- Carries the gearmotor of a powered hex key, and slides it 38.6 mm down and back.
- Datum: the key's axis and the motor's lower face, in the upper position.
- Motor: 25 mm across, standing above that face. Bush 7 × 2.5 mm and 4 mm shaft pointing down. Two M3 threads, 8.5 mm each side of the axis, in line with the guide rod.
- Guide rod: 6 mm, fixed, parallel to the key, 22 mm from its axis. Its posts leave it free from 6 mm above the datum to 52 mm below.
- Key: 10 mm, fixed on the motor's shaft, its top 5 mm below the datum. It turns and slides in a fixed bush, 53.5 to 68.5 mm below the datum.
- Push link: turns on an M3 shoulder screw that stands square to the plane of rod and key. It seats 14.9 mm in front of that plane, in line with the rod, 0.7 mm below the datum.
- Loads: 2 N m from the motor. From the link 35 N in mid-stroke, and up to 140 N at the stroke's ends, where its crank comes near dead centre.
- Two a year. Light weight matters.

The motor's 2 N m must end on the guide rod and the key's bush, 22 mm apart, which makes 2 / 0.022 = 91 N sideways on each. A long guide keeps that from jamming. The rod is free over 58 mm and the stroke takes 38.6, so I make the guide 18 mm long with a 6.1 mm bore. Pressure is 91 / (6 × 18) = 0.8 MPa, which nylon stands.

From the guide a 4 mm plate reaches under the motor, with a hole for its bush and two for its M3 screws. The guide stops 1 mm short of the motor's side.

The guide also grows forward to the link's seat, 14.9 mm out. There a 4 mm hole takes a threaded insert. The link pushes within 15° of the rod's direction. It pushes 14.9 mm in front of the rod and the key pushes back 22 mm beside it, so the two stand 26.6 mm apart. At 140 N the guide's ends take up to 140 × 26.6 / 18 = 207 N, less what the key's bush takes. The pressure there is at most 6 × 140 × 26.6 / (6 × 18²) = 11.5 MPa, which nylon stands.

A plain plate is too weak for that push. It bends where it leaves the guide, 13.5 mm from the key's axis, with 140 × 13.5 / (13 × 4² / 6) = 55 MPa, and printed PA12 breaks at about 48. So I put two ribs under its long edges, each 2.5 mm wide and 4 mm deep, from the guide to 6 mm short of the key's axis. With them the section has 327 mm⁴, and its lower edge lies 4.9 mm from the neutral line, which makes 140 × 13.5 × 4.9 / 327 = 28 MPa. The ribs clear the screw's washer by 0.5 mm and the key by 2 mm. Past them the plate is weakest beside the bush's hole, where 5.9 mm of its width is left. The far screw pulls there with half the push, which makes about 70 × 8.5 / (5.9 × 4² / 6) = 38 MPa, less what the motor's stiff face takes.

At two a year this shape is printed in PA12 in one piece. The motor's axis follows the face it is screwed to, so the rod's and the motor's holes are drilled in one jig with the plate's upper face laid flat against it. That keeps key and rod parallel.

The model, in CadQuery:

```python
"""Key slider. It carries the key's motor, and lays its torque on the guide rod.

The key's axis stands at x = 65, y = 0, and the motor's lower face at z = -166. z points up, x to the front.
"""

from math import cos, radians, sin, sqrt
import cadquery as cq

LEAD = 0.5  # lead-in of bores and shafts
CLEAR = {3: 3.4, 4: 4.5, 5: 5.5, 6: 6.6}  # ISO 273 medium
SERVO = (40.8, 20.2, 25.4)
KEY_MOTOR = (25, 56)
KEY_MOTOR_BUSH = (7, 2.5)
KEY_MOTOR_PCD = 17
PIN_D = 6
BOX_X = (48, 85)
BOX_BACK = 2.5
KEY_X = 65
GUIDE_Y = -22
SERVO_AT = (-27.6, 128)
HORN_R = 20
HORN_REST = 15
HORN_H = 4
COUPLER_L = 58
SLIDER_W = 13
SLIDER_T = 4
SLIDER_BOSS = (160.5, 178.5)
SLIDER_RIB = (2.5, 4, 6)  # width, depth under the plate, distance of its end from the key's axis
KEY_MOTOR_DEPTH = 166


def polar(r, angle, about=(0, 0)):
    return about[0] + r * cos(radians(angle)), about[1] + r * sin(radians(angle))


FLOOR_X = BOX_X[0] + BOX_BACK
HORN_X = FLOOR_X + SERVO[2] + HORN_H
HORN_PIN = polar(HORN_R, HORN_REST - 90, SERVO_AT)
SLIDER_PIN = (GUIDE_Y, HORN_PIN[1] + sqrt(COUPLER_L**2 - (HORN_PIN[0] - GUIDE_Y) ** 2))

(top, bottom), low, r = SLIDER_BOSS, KEY_X - SLIDER_W / 2, KEY_MOTOR[0] / 2
rib_w, rib_h, rib_end = SLIDER_RIB
back = GUIDE_Y - SLIDER_W / 2

boss = cq.Workplane("XY", origin=(low, back, -bottom)).box(
    HORN_X - low, -r - 1 - back, bottom - top, centered=False
)
plate = cq.Workplane("XY", origin=(low, GUIDE_Y, -KEY_MOTOR_DEPTH - SLIDER_T)).box(
    SLIDER_W, r - 0.3 - GUIDE_Y, SLIDER_T, centered=False
)
# ribs under the plate's long edges take the key's push
ribs = (
    cq.Workplane("XY", origin=(KEY_X, GUIDE_Y, -KEY_MOTOR_DEPTH - SLIDER_T - rib_h))
    .rarray(SLIDER_W - rib_w, 1, 2, 1)
    .box(rib_w, -rib_end - GUIDE_Y, SLIDER_T + rib_h, centered=(True, False, False))
)

guide = cq.Workplane("XY", origin=(KEY_X, GUIDE_Y, -top))
motor = cq.Workplane("XY", origin=(KEY_X, 0, -KEY_MOTOR_DEPTH))
coupler = cq.Workplane("YZ", origin=(HORN_X, GUIDE_Y, -SLIDER_PIN[1]))

result = (
    boss.union(plate)
    .union(ribs)
    .copyWorkplane(guide)
    .hole(PIN_D + 0.1, bottom - top)
    .faces("<Z")
    .edges("%CIRCLE")
    .chamfer(LEAD)
    .copyWorkplane(motor)
    .hole(KEY_MOTOR_BUSH[0] + 0.1, SLIDER_T)
    .edges(cq.selectors.NearestToPointSelector((KEY_X, 0, -KEY_MOTOR_DEPTH)))
    .chamfer(LEAD)
    .copyWorkplane(motor)
    .polarArray(KEY_MOTOR_PCD / 2, 90, 360, 2)
    .hole(CLEAR[3], SLIDER_T)
    .copyWorkplane(coupler)
    .hole(4, 6)
)
```
